This part closes the back of a bench vacuum pump and carries the rear end of its motor. Distances run rearwards from the seam with the front housing; heights are from the shaft axis.

- Front housing: outline 112 mm wide, 60 below to 84 above the axis; a raised band on each side, from 43.5 below to 67.5 above, makes it 115 mm. Four M4 screws, at ±38 mm and 88.5 up, and ±36 and 43 down.
- Stator: 89.96 mm diameter, standing 21 mm proud of the seam; it centres this part. Its end turns reach 12 mm further, between 53.6 and 79 mm in diameter.
- Bearing 6201 (32 x 10 mm) from 28 to 38 mm, with a wave washer in 1.6 mm behind it. Radial load up to 85 N.
- Rear cover at 60 mm: four M3 screws at ±48 mm, 47.5 down and 54.5 up.
- Two feet: M4, 19 mm back, ±37 mm.
- An earth screw, a capacitor and a cable clip, each on M4.
- Exhaust hose, 8 x 11 mm, leaving 91.5 mm up. It sits on a 9.2 mm barb that ends 26 mm back, and swells there to about 12 mm outside.
- Cooling air must pass the stator. At the seam the front housing has two channels, 14 x 22 mm, 46 mm from the axis and 50° above the horizontal on each side; a window, 82 x 24 mm, centred 65 up; and four 9 mm holes, at ±47 mm and 42 up, and ±45.5 and 35 down. Drips and ethanol wipes outside.
- 10,000 a year.

The stator and the bearing must share one axis, so both seats belong in one piece, bored from the seam side. I die-cast it in A380, which at 10,000 a year gives thin walls and all the bosses in one shot, and powder coat it.

The outer wall is 2.5 mm at the rear rim and thickens inwards with the draft; the seam flange is 4 mm. Inside stands a cup with about 4 mm of metal round the stator. Its bore is 90 mm, so the stator enters with 0.04 mm of play, and 22 mm deep, so the stator's end never touches bottom. The bearing seat is 11.6 mm deep, which leaves the washer its 1.6 mm.

Four 16 mm vents through the cup's end and two channels beside the stator let the air through. Webs tie the cup to the walls. Ribs carry the cover screws, and rails along the floor give the foot screws depth. The earth boss is spot-faced and masked, because paint would insulate the lug. All cores draw along the shaft.

The model, in CadQuery:

```python
"""Rear housing. The shaft lies along x at z = 68; the seam is at x = 122, and x runs rearwards."""

import math
import cadquery as cq

LENGTH, SEAM_X = 182, 122
HALF_W, BOTTOM_Z, TOP_Z, CORNER_R = 56, 8, 152, 4
BAND, BAND_Z, BAND_RAMP = 1.5, (24.5, 135.5), 4  # the raised band along each side
WALL, FLANGE = 2.5, 4
REAR_CROWN = 0.4
DRAFT, CORE_DRAFT = 0.6, 0.9
STOCK = 0.4  # left on cast faces that are machined
LEAD_IN = 0.6  # chamfer at the mouth of each bored seat
DUCT_END_X, DUCT_R, DUCT_D = 148, 9, 12.6
TIE_R = 5.6
TIE_SEAT_X = SEAM_X + FLANGE
TOP_TIES = [(y, 156.5) for y in (-38, 38)]
LOW_TIES = [(y, 25) for y in (-36, 36)]
COVER_SCREWS = [(y, z) for y in (-48, 48) for z in (20.5, 122.5)]  # of the rear cover
REAR_FOOT_X = 141
FOOT_Y = 37
RAIL_Z = 14
COLLAR_Z = 167.5
OUTLET_Z = 159.5
AXIS_Z = 68
REAR_BEARING = (12, 32, 10)
STACK_X = 88
STACK_L = 55
STATOR_D = 90
AIRWAY_R, AIRWAY, AIRWAY_ANGLE = 46, (14, 22), 50
REAR_BEARING_X = 150
PRELOAD_GAP = 1.6
REAR_CUP_X = 161
BACK_X = 164.5
CUP_R = 49
VENT_R, VENT_D = 31.5, 16
EARTH, CAPACITOR_EAR, CLIP = (-26, AXIS_Z + 26), (26, AXIS_Z - 26), (26, AXIS_Z + 26)
BACK_SCREWS = [EARTH, CAPACITOR_EAR, CLIP]


def across(x):
    """The workplane across the shaft at x; its own axes are y and z."""
    return cq.Workplane("YZ", origin=(x, 0, 0))


def turned(*points):
    """A body of revolution about z through (r, z) points; a third number rounds that corner."""
    corners = [p[:2] for p in points]
    section = cq.Sketch().polygon([*corners, corners[0]])
    for r, z, radius in (p for p in points if len(p) == 3):
        section = section.vertices(cq.selectors.NearestToPointSelector((r, z, 0))).fillet(radius).reset()
    return cq.Workplane("XZ").placeSketch(section).revolve(360, (0, 0, 0), (0, 1, 0)).val()


def drafted(x, outline, depth, draft):
    """A closed (y, z) outline drawn out along the shaft from x, narrowing by its draft."""
    end = outline.offset2D(-abs(depth) * math.tan(math.radians(draft)), "intersection")[0]
    body = cq.Solid.makeLoft([outline, end.moved(cq.Location((0, 0, depth)))])
    return cq.Workplane(obj=body.moved(across(x).plane.location))


def rounded(width, height, radius):
    return cq.Sketch().rect(width, height).vertices().fillet(radius).reset()


def cored(plane, spots, d, depth, draft=1.5):
    """Tapered core pins, d across on the plane."""
    return plane.pushPoints(spots).circle(d / 2).extrude(depth, taper=draft)


def drilled(d, depth, thread=0, tapped=0):
    """A drilled hole down from z = 0, with its point, and its thread at the major diameter."""
    mouth = [(thread / 2, 0), (thread / 2, -tapped), (d / 2, -tapped)] if thread else [(d / 2, 0)]
    return turned((0, 0), *mouth, (d / 2, -depth), (0, -depth - 0.3 * d))


def bored(d, depth, lead=LEAD_IN):
    """A seat down from z = 0, with its lead-in."""
    return turned((0, 0), (d / 2 + lead, 0), (d / 2, -lead), (d / 2, -depth), (0, -depth))


M3_COVER = (2.5, 10, 3, 8)
ON_AXIS = cq.Location((0, 0, AXIS_Z), (0, 1, 0), 90)  # z of a round piece along the shaft


def case_outline(grow):
    low, high = BAND_Z
    side = [(HALF_W, BOTTOM_Z), (HALF_W, low), (HALF_W + BAND, low + BAND_RAMP), (HALF_W + BAND, high - BAND_RAMP), (HALF_W, high), (HALF_W, TOP_Z)]
    outline = cq.Workplane("XY").polyline([*side, *[(-y, z) for y, z in reversed(side)]]).close().val()
    outline = outline.offset2D(grow, "intersection")[0]
    return outline.fillet2D(CORNER_R + max(grow, -1), outline.Vertices())


def shell(x0, parting, x1, crown):
    """A housing's outside: it swells by crown toward the die's parting."""
    front, back = [
        drafted(parting, case_outline(crown), end - parting, math.degrees(math.atan(crown / abs(end - parting))))
        for end in (x0, x1)
    ]
    return front.union(back)


def ridges(grow=0.0):
    """Sections of the outlet duct and the two screw bosses that lie on the top."""
    sections = []
    foot = TOP_Z - 1.5
    for y, z, r in [(0, COLLAR_Z - DUCT_R - 0.3, DUCT_R), *[(y, z, TIE_R) for y, z in TOP_TIES]]:
        r += grow
        section = (
            cq.Workplane("XY")
            .moveTo(y - r, z)
            .lineTo(y - r, foot)
            .lineTo(y + r, foot)
            .lineTo(y + r, z)
            .threePointArc((y, z + r), (y - r, z))
            .close()
        )
        sections.append(section.val())
    return sections


def airways(x, depth, grow=0.0):
    """Two channels lead the cooling air from the end turns along the stator's back."""
    channel = (
        across(x)
        .center(AIRWAY_R, AXIS_Z)
        .placeSketch(rounded(AIRWAY[0] + 2 * grow, AIRWAY[1] + 2 * grow, 2.5 + grow))
        .extrude(depth, taper=CORE_DRAFT)
    )
    left, right = [
        channel.rotate((0, 0, AXIS_Z), (1, 0, AXIS_Z), angle)
        for angle in (180 - AIRWAY_ANGLE, AIRWAY_ANGLE)
    ]
    return left.union(right)


def room(mouth, floor, cup_end, screws):
    """The space that a housing's core leaves between its open end, the flange and the motor cup."""
    depth = mouth - floor
    space = drafted(mouth, case_outline(-WALL), -depth, CORE_DRAFT).faces("<X").edges().fillet(1)

    # ribs for the cover screws, rails for the feet
    rib = 6.6 + depth / 50
    ribs = (
        across(floor)
        .pushPoints([(y + math.copysign(5, y), z) for y, z in screws])
        .slot2D(10 + rib, rib)
        .extrude(depth, taper=DRAFT)
    )
    space = space.cut(ribs)
    for y in (-FOOT_Y, FOOT_Y):
        rail = (
            across(floor)
            .center(y, BOTTOM_Z)
            .placeSketch(rounded(8 + depth / 50, 2 * (RAIL_Z - BOTTOM_Z) + depth / 50, 3))
            .extrude(depth, taper=DRAFT)
        )
        space = space.cut(rail)

    # webs from the cup to the walls
    web_l = cup_end - floor - 4
    side_webs = across(floor).center(0, AXIS_Z).rect(2 * HALF_W, 4).extrude(web_l, taper=CORE_DRAFT)
    low_web = (
        across(floor)
        .center(0, (AXIS_Z + BOTTOM_Z) / 2)
        .rect(5, AXIS_Z - BOTTOM_Z)
        .extrude(web_l, taper=CORE_DRAFT)
    )

    cup = turned((0, floor), (CUP_R + 1.5, floor), (CUP_R, floor + 1.5), (CUP_R - 0.8, cup_end, 4), (0, cup_end))
    return (
        space.cut(side_webs)
        .cut(low_web)
        .cut(cup.moved(ON_AXIS))
        .cut(airways(floor, cup_end - floor, WALL))
    )


def air_windows(x, depth):
    window = across(x).center(0, 133).placeSketch(rounded(82, 24, 5)).extrude(depth, taper=2)
    return window.union(cored(across(x), [(-47, 110), (47, 110), (-45.5, 33), (45.5, 33)], 9, depth, 2))


def cup_vents(x, depth):
    return cored(across(x), [(y, AXIS_Z + z) for y, z in ((VENT_R, 0), (0, VENT_R), (-VENT_R, 0), (0, -VENT_R))], VENT_D, depth, 2)


def rear_room():
    return (
        room(LENGTH, SEAM_X + FLANGE, REAR_CUP_X, COVER_SCREWS)
        .cut(cored(across(REAR_CUP_X), [(0, AXIS_Z)], 40, BACK_X - REAR_CUP_X, 2))
        .cut(cored(across(REAR_CUP_X), BACK_SCREWS, 10, BACK_X + STOCK - REAR_CUP_X, 2))
    )


def rear_cores():
    """The duct's bore and the wells for the top screws."""
    wells = cored(across(DUCT_END_X), TOP_TIES, 8, TIE_SEAT_X - DUCT_END_X, DRAFT)
    return wells.union(cored(across(DUCT_END_X), [(0, OUTLET_Z)], DUCT_D, SEAM_X - STOCK - DUCT_END_X, DRAFT))


def rear_casting():
    face, seat_r, hub_r = SEAM_X - STOCK, STATOR_D / 2 - STOCK, REAR_BEARING[1] / 2 - STOCK
    step, inside, floor = STACK_X + STACK_L + 1 - STOCK, REAR_CUP_X - 3, REAR_BEARING_X + REAR_BEARING[2] + PRELOAD_GAP - STOCK
    housing = shell(face, DUCT_END_X, LENGTH, REAR_CROWN)
    for section in ridges(0.1):
        housing = housing.union(drafted(DUCT_END_X, section, face - DUCT_END_X, DRAFT))
    motor = turned((0, face), (seat_r, face), (seat_r - 0.5, step), (42.5, step), (42, inside, 1.5), (20, inside, 1), (19.5, REAR_BEARING_X), (hub_r, REAR_BEARING_X),
                   (hub_r - 0.3, floor), (12, floor), (11.8, BACK_X), (0, BACK_X))
    return (
        housing.cut(rear_room())
        .cut(rear_cores())
        .cut(motor.moved(ON_AXIS))
        .cut(cup_vents(inside, 3))
        .cut(airways(face, inside - face))
        .cut(air_windows(face, FLANGE + STOCK))
        .cut(cored(across(face), TOP_TIES + LOW_TIES, 4.7, FLANGE + STOCK))
    )


# the seam is faced off
housing = rear_casting().cut(across(SEAM_X).center(0, AXIS_Z).rect(4 * HALF_W, 4 * HALF_W).extrude(-5))
for x, d, depth in ((SEAM_X, STATOR_D, STACK_X + STACK_L + 1 - SEAM_X), (REAR_BEARING_X, REAR_BEARING[1], REAR_BEARING[2] + PRELOAD_GAP)):
    housing = housing.cut(bored(d, depth).moved(cq.Location((x, 0, AXIS_Z), (0, 1, 0), -90)))
for y, z in COVER_SCREWS:
    housing = housing.cut(drilled(*M3_COVER).moved(cq.Location((LENGTH, y, z), (0, 1, 0), 90)))
# spot-faced and masked: the earth lug lies on bare metal
housing = housing.cut(across(BACK_X).pushPoints(BACK_SCREWS).circle(6).extrude(1))
housing = housing.cut(across(BACK_X).pushPoints(BACK_SCREWS).circle(2).extrude(-9))
housing = housing.cut(
    cq.Workplane("XY").pushPoints([(REAR_FOOT_X, -FOOT_Y), (REAR_FOOT_X, FOOT_Y)]).circle(2).extrude(RAIL_Z + 2)
)

result = housing
```
